Please design the tool slide for the upright axis of a gantry, one each, 300 a year. Users bolt and dowel a flat tool plate, 5 kg with tool, to its front.

Origin: slide's middle, body's back face; x upward, mm.

- One rail at y 0 with two ball blocks, 45.4 long, tops at 20. M3 threads on 20 × 20; grease ports 19 from the block's middle, 9.5 to either side. Their places along the slide are yours.
- Screw 12, axis 36 high. Nut 22 × 27, flange on the slide's lower end, M4 on a 32 circle at 45°, oil hole 19 from the flange, facing front.
- Walls ±23 to ±31, up to 44, their inner top edges bevelled 5 × 5. Fixed lid ±23, from 52 to 57, its screw heads to 59.2.
- Sensor flag: M3 at y −35, x 16.5 and 33.5, height 51.5.
- Length up to 112.

Nut thrust reaches 2,100 N; the gantry accelerates at 24 m/s² front to back. Greasing happens with the lid on.

Nut and blocks share the middle of a narrow slide, so their order along it decides the layout. The nut's bore runs from the lower end at −55 to −27.5. The first block screws stand at x −24, just past it, which puts the blocks at −14 and 32. They are 0.6 mm apart and end within the 110 mm length. Beyond the nut a 14 mm hole passes the screw.

The section is constant: 44 mm wide between the walls, a deck at 51 and ears out to ±35. It is sawn from a 6061-T6 profile, then milled and drilled.

The ears rise to 61, so a flat tool plate passes 1.8 mm over the lid's screws. They carry four M4 threads at (±45, ±29) and two 4 mm dowel holes between them.

Four M4 hold the nut, 525 N each at peak. The tool's 5 kg at 24 m/s² puts 120 N on the blocks if it is centred on the slide. Three nipples in the left ear feed both blocks and the nut.

CAD program (CadQuery, mm):

```python
"""Z carriage."""

import math
import cadquery as cq

NARROW = 31  # half width
WALL = 8
SEAT = 7
CARRIAGE, DECK, EAR_UNDER, EAR_OUT = 110, 51, 45, 4
TOOL_FACE = 61  # the ears of Z: a tool passes 1.8 over the lid's screws
EAR_SCREW, EAR_SIDE_Z = 45, 51.5
GALLERY_D, GALLERY_Z, GALLERY_PAST, DROP_D, NIPPLE_THREAD = 3.3, 48, 1.5, 2.5, 4  # grease ways in the carriages
FLAG_SCREW = 8.5
FLAG_AT = 25  # along the carriage: a limit sensor trips 1 past the stroke, and is set in its slot
PITCH = {3: 0.5, 4: 0.7}
CLEAR = 3.4
COUNTERBORE = 6.2
DRILL_POINT, REAM_STOCK, LEAD_IN = 118, 0.2, 0.5
PRESS = 0.02
BLOCK_H, BLOCK_HOLES, BLOCK_PORT = 13, 20, (19, 9.5)  # sizes of MGN12H, greased from the top
BLOCK_SEAT = 47
BLOCKS = (-14, 32)
AXIS, SCREW_D = 36, 12
NUT_D, NUT_LENGTH, NUT_CIRCLE, NUT_SCREW, NUT_OIL = 22, 27, 32, 4, 19  # body and hole pattern of SFU1205
BOTH = (-1, 1)


def mirrored(side):
    """A whole outline from its right side."""
    return [*side, *[(-a, b) for a, b in reversed(side)]]


def bit(*profile):
    """A round cutter hanging from the origin, from its radii and heights."""
    return cq.Workplane("XZ").polyline([(0, 0), *profile]).close().revolve(360, (0, 0), (0, 1)).val()


def drill_end(d, depth):
    r = d / 2
    return [(r, -depth), (0, -depth - r / math.tan(math.radians(DRILL_POINT / 2)))]


def gallery(d, depth):
    return bit((d / 2, 0), *drill_end(d, depth))


def tap(d, depth):
    drill = d - PITCH[d]
    return bit((d / 2, 0), (d / 2, -depth), (drill / 2, -depth), *drill_end(drill, depth + 3 * PITCH[d]))


def ream(d, depth):
    r, drill = d / 2, round(d) - REAM_STOCK
    return bit((r + LEAD_IN, 0), (r, -LEAD_IN), (r, -depth), (drill / 2, -depth), *drill_end(drill, depth + 0.5))


def place(workplane, cutter):
    return workplane.eachpoint(lambda loc: cutter.moved(loc), True)


SCREW_UNDER = SEAT + BLOCK_H
edge, ear, face = NARROW - WALL - 1, NARROW - WALL + 1, NARROW + EAR_OUT
end = -CARRIAGE / 2
side = [
    (edge, SCREW_UNDER),
    (edge, EAR_UNDER - 5.5),
    (edge + 5.5, EAR_UNDER),
    (face, EAR_UNDER),
    (face, TOOL_FACE),
    (ear, TOOL_FACE),
    (ear, DECK),
]
carriage = cq.Workplane("YZ").polyline(mirrored(side)).close().extrude(CARRIAGE / 2, both=True)

# screw passage, nut seat and nut screws
nut_end = cq.Workplane("ZY", origin=(end, 0, AXIS))
r, depth = NUT_D / 2, NUT_LENGTH + 0.5
nut_seat = bit((r + LEAD_IN, 0), (r, -LEAD_IN), (r, -depth), (0, -depth))
carriage = (
    carriage
    .cut(nut_end.circle(SCREW_D / 2 + 1).extrude(-CARRIAGE))
    .cut(place(nut_end.pushPoints([(0, 0)]), nut_seat))
    .cut(place(nut_end.polarArray(NUT_CIRCLE / 2, 45, 360, 4), tap(NUT_SCREW, 2 * NUT_SCREW + 1.5)))
)

# block screws
block_screws = [(x + a * BLOCK_HOLES / 2, b * BLOCK_HOLES / 2) for x in BLOCKS for a in BOTH for b in BOTH]
deck = cq.Workplane("XY", origin=(0, 0, DECK)).pushPoints(block_screws)
carriage = (
    carriage
    .cut(deck.circle(CLEAR / 2).extrude(SCREW_UNDER - DECK))
    .cut(deck.circle(COUNTERBORE / 2).extrude(BLOCK_SEAT - DECK))
)

# load screws and dowels in the ears, and the flag's screws
ears = cq.Workplane("XY", origin=(0, 0, TOOL_FACE))
ear_y = NARROW - 2
load = ears.rarray(2 * EAR_SCREW, 2 * ear_y, 2, 2).circle(4 / 2).extrude(EAR_UNDER - 1.5 - TOOL_FACE)
dowels = place(ears.pushPoints([(0, -ear_y), (0, ear_y)]), ream(4 - PRESS, 8))
flag = place(
    cq.Workplane("XZ", origin=(0, -face, EAR_SIDE_Z)).pushPoints([(FLAG_AT + s * FLAG_SCREW, 0) for s in BOTH]),
    tap(3, 7.5),
)
carriage = carriage.cut(load).cut(dowels).cut(flag)

# From nipples in the ear, galleries run in under the deck; drops join them to the blocks' ports,
# and the nut's gallery itself opens into the seat
port_x, port_y = [x + BLOCK_PORT[0] for x in BLOCKS], BLOCK_PORT[1]
nut_x = end + NUT_OIL
ear_side = cq.Workplane("ZX", origin=(0, face, GALLERY_Z))
under = cq.Workplane("YX", origin=(0, 0, SCREW_UNDER))
carriage = (
    carriage
    .cut(place(ear_side.pushPoints([(0, x) for x in port_x]), gallery(GALLERY_D, face + GALLERY_PAST - port_y)))
    .cut(place(ear_side.pushPoints([(0, nut_x)]), gallery(GALLERY_D, round(face + GALLERY_PAST))))
    .cut(ear_side.pushPoints([(0, x) for x in (*port_x, nut_x)]).circle(4 / 2).extrude(-NIPPLE_THREAD - 1.5))
    .cut(place(under.pushPoints([(port_y, x) for x in port_x]), gallery(DROP_D, GALLERY_Z - SCREW_UNDER)))
)

result = carriage
```
